This housing section holds the wound stator of a 200 W servo motor and joins a front flange (53 mm spigot) to a rear bracket (54 mm spigot), 46 mm apart, each spigot 2 mm long. From its front end and the motor axis, with the lead outlet at 90° and angles counter-clockwise as seen from the rear: the 54.09 mm steel core lies from 7 to 35 mm; its 3 mm square key at 330° reaches 28.5 mm radius; four M3 tie bolts pass at 30 mm radius, the first at 31°; 4 mm spring pins enter both ends at 239° on that radius; an M3 earth screw with its tag sits at 149° in the rear end; and a 12.4 × 6.2 mm lead bush enters the top wall at the rear end. It carries 1.91 N·m from the core, up to 2.8 N·m from a brake on the rear bracket and about 30 W of heat, fits a 60 mm square, and lets 8.5 mm screw heads on a 70 mm circle pass its corners. We need 20,000 a year.

Nearly everything here runs the full length: outer shape, bolt holes and keyway. That makes it an extrusion, sawn and bored. 6063-T6 conducts the winding heat well and takes the shrink fit, about 0.09 / 54 × 70 GPa = 117 MPa on average.

Each corner is cut back 10.5 mm with a 5 mm root radius, so the screw heads pass. This leaves 2.6 mm of wall at the corners and 3 mm at the flats. The lobes between hold the bolts in 3.6 mm holes, the pins, the earth screw and the key.

The bore is 54 mm from the rear and 53 mm for the first 7 mm, which gives the core a 0.5 mm shoulder. A relief 1.1 mm wide lets the core seat squarely. The keyway is 3.2 mm wide and ends at 28.7 mm radius, clear of the key.

The earth tag lies in a pocket 3.8 mm deep, open to the bore for its wire. The bush's notch is open to the rear, so the lead is laid in complete.

The part in FreeCAD (millimetres):

```python
"""Stator frame.

The part's z = 0 is its front end, and y points to the lead outlet. The Z_ values count from the motor's mounting face, 12 mm ahead of that end.
"""

import math
import FreeCAD as App
import Part
from FreeCAD import Vector

SIDE = 60
LOBE = 19.5  # half the width of a flat, between two corner reliefs
LOBE_R = 1.5
RELIEF_R = 5
Z_FRAME = 12
Z_BRACKET = 58
BORE = 54  # seat of the stator and of the bracket's spigots
FRONT_BORE = 53  # leaves a shoulder for the stator
LEAD = 0.4  # lead-in chamfer
BOLT_R = 30
BOLT_ANGLE = 31
BOLT_SINK_D = 5.8
DOWEL_D = 4
DOWEL_DEPTH = 7
EARTH_POCKET, EARTH_TAP, EARTH_ANGLE = 3.8, 5, -15  # the earth screw sits in a pocket in the rear end of the frame
TAG_BARREL = (5.5, 10)
Z_EARTH = Z_BRACKET - EARTH_POCKET
PITCH = {2: 0.4, 2.5: 0.45, 3: 0.5}  # ISO coarse threads
DRILL_POINT = 140
Z_CORE = 19
BACK_NOTCH = 25.5
STATOR_KEY_W = 3
STATOR_KEY_PLAY = 0.2
STATOR_KEY_ANGLE = 330
EXTRUDED_HOLE = 3.6
RELIEF_D, RELIEF_W = 54.3, 1.1
NOTCH_W, NOTCH_L, NOTCH_R = 12.4, 6.2, 1.5  # in the frame's rear end

ORIGIN = Vector(0, 0, 0)
X_AXIS = Vector(1, 0, 0)
Z_AXIS = Vector(0, 0, 1)


def polar(radius, angle):
    return radius * math.cos(math.radians(angle)), radius * math.sin(math.radians(angle))


def circle_of(radius, count, start=0):
    return [polar(radius, start + 360 * k / count) for k in range(count)]


def slope(angle):
    return math.tan(math.radians(angle))


BOLTS = circle_of(BOLT_R, 4, BOLT_ANGLE)
COVER_SCREWS = circle_of(BOLT_R, 4, 90 - BOLT_ANGLE)
EARTH_AT, DOWEL_AT = COVER_SCREWS[1:3]


def revolved(points):
    """A closed outline of (radius, z) points, revolved about z."""
    outline = Part.makePolygon([Vector(r, 0, z) for r, z in points + points[:1]])
    return Part.Face(outline).revolve(ORIGIN, Z_AXIS, 360)


def bored(profile):
    """The room inside a bore's profile."""
    return revolved([(0, profile[0][1]), *profile, (0, profile[-1][1])])


def drill_tip(d):
    return d / 2 / slope(DRILL_POINT / 2)


def drilled_depth(size, thread):
    """Depth of the full tap drill under a blind thread."""
    return thread + 3 * PITCH[size]


def blind_hole(d, depth):
    """A drilled hole that goes down from z = 0."""
    return revolved([(0, 0), (d / 2, 0), (d / 2, -depth), (0, -depth - drill_tip(d))])


def tapped_hole(size, thread):
    """A blind tapped hole that goes down from z = 0."""
    core, depth = size - PITCH[size], drilled_depth(size, thread)
    return revolved([(0, 0), (size / 2, 0), (size / 2, -thread), (core / 2, -thread), (core / 2, -depth), (0, -depth - drill_tip(core))])


def body(length):
    """The square section with its four corner reliefs, extruded."""
    half = SIDE / 2
    points = [
        (half, -LOBE), (half, LOBE), (LOBE, LOBE),
        (LOBE, half), (-LOBE, half), (-LOBE, LOBE),
        (-half, LOBE), (-half, -LOBE), (-LOBE, -LOBE),
        (-LOBE, -half), (LOBE, -half), (LOBE, -LOBE),
    ]
    outline = Part.makePolygon([Vector(x, y, 0) for x, y in points + points[:1]])
    solid = Part.Face(outline).extrude(Vector(0, 0, length))

    def corners(outer):
        upright = [e for e in solid.Edges if e.BoundBox.ZLength > length / 2]
        return [e for e in upright if (max(abs(e.CenterOfMass.x), abs(e.CenterOfMass.y)) > half - 0.01) == outer]

    solid = solid.makeFillet(RELIEF_R, corners(False))
    return solid.makeFillet(LOBE_R, corners(True))


FRAME_L = Z_BRACKET - Z_FRAME
Z_SHOULDER = Z_CORE - Z_FRAME
FRAME_BORE = [
    (BORE / 2 + LEAD, FRAME_L),
    (BORE / 2, FRAME_L - LEAD),
    (BORE / 2, Z_SHOULDER + RELIEF_W),
    (RELIEF_D / 2, Z_SHOULDER + RELIEF_W),  # relief at the shoulder
    (RELIEF_D / 2, Z_SHOULDER),
    (FRONT_BORE / 2, Z_SHOULDER),
    (FRONT_BORE / 2, LEAD),
    (FRONT_BORE / 2 + LEAD, 0),
]


def stator_keyway():
    """Extruded with the section, in one lobe."""
    end = BACK_NOTCH + STATOR_KEY_W + STATOR_KEY_PLAY
    width = STATOR_KEY_W + STATOR_KEY_PLAY
    keyway = Part.makeBox(2 * STATOR_KEY_W, width, FRAME_L, Vector(end - 2 * STATOR_KEY_W, -width / 2, 0))
    keyway = keyway.makeFillet(0.4, [e for e in keyway.Edges if e.BoundBox.ZLength > 1])
    return keyway.rotated(ORIGIN, Z_AXIS, STATOR_KEY_ANGLE)


def slot(length, width, depth):
    """A slot from the origin along x, with length between its end centres."""
    r = width / 2
    a, b = Vector(0, r, 0), Vector(0, -r, 0)
    c, d = Vector(length, -r, 0), Vector(length, r, 0)
    outline = Part.Wire([
        Part.Arc(a, Vector(-r, 0, 0), b).toShape(),
        Part.LineSegment(b, c).toShape(),
        Part.Arc(c, Vector(length + r, 0, 0), d).toShape(),
        Part.LineSegment(d, a).toShape(),
    ])
    return Part.Face(outline).extrude(Vector(0, 0, depth))


frame = body(FRAME_L)
frame = frame.cut(stator_keyway())
for x, y in BOLTS:
    frame = frame.cut(Part.makeCylinder(EXTRUDED_HOLE / 2, FRAME_L, Vector(x, y, 0)))

# the bore's seam lies in the keyway
frame = frame.cut(bored(FRAME_BORE).rotated(ORIGIN, Z_AXIS, STATOR_KEY_ANGLE))

dowel_hole = blind_hole(DOWEL_D, DOWEL_DEPTH)
frame = frame.cut(dowel_hole.rotated(ORIGIN, X_AXIS, 180).translated(Vector(*DOWEL_AT, 0)))
frame = frame.cut(dowel_hole.translated(Vector(*DOWEL_AT, FRAME_L)))

# pocket for the earth tag, open to the bore
earth_seat = Vector(*EARTH_AT, Z_EARTH - Z_FRAME)
pocket = slot(TAG_BARREL[1], BOLT_SINK_D, EARTH_POCKET)
frame = frame.cut(pocket.rotated(ORIGIN, Z_AXIS, EARTH_ANGLE).translated(earth_seat))
frame = frame.cut(tapped_hole(3, EARTH_TAP).translated(earth_seat))

# notch for the power bush
notch = Part.makeBox(NOTCH_W, SIDE / 8, 2 * NOTCH_L, Vector(-NOTCH_W / 2, SIDE / 2 - SIDE / 8, FRAME_L - NOTCH_L))
notch = notch.makeFillet(NOTCH_R, [e for e in notch.Edges if e.BoundBox.YLength > 1])
frame = frame.cut(notch)

result = frame
Part.show(result)
```
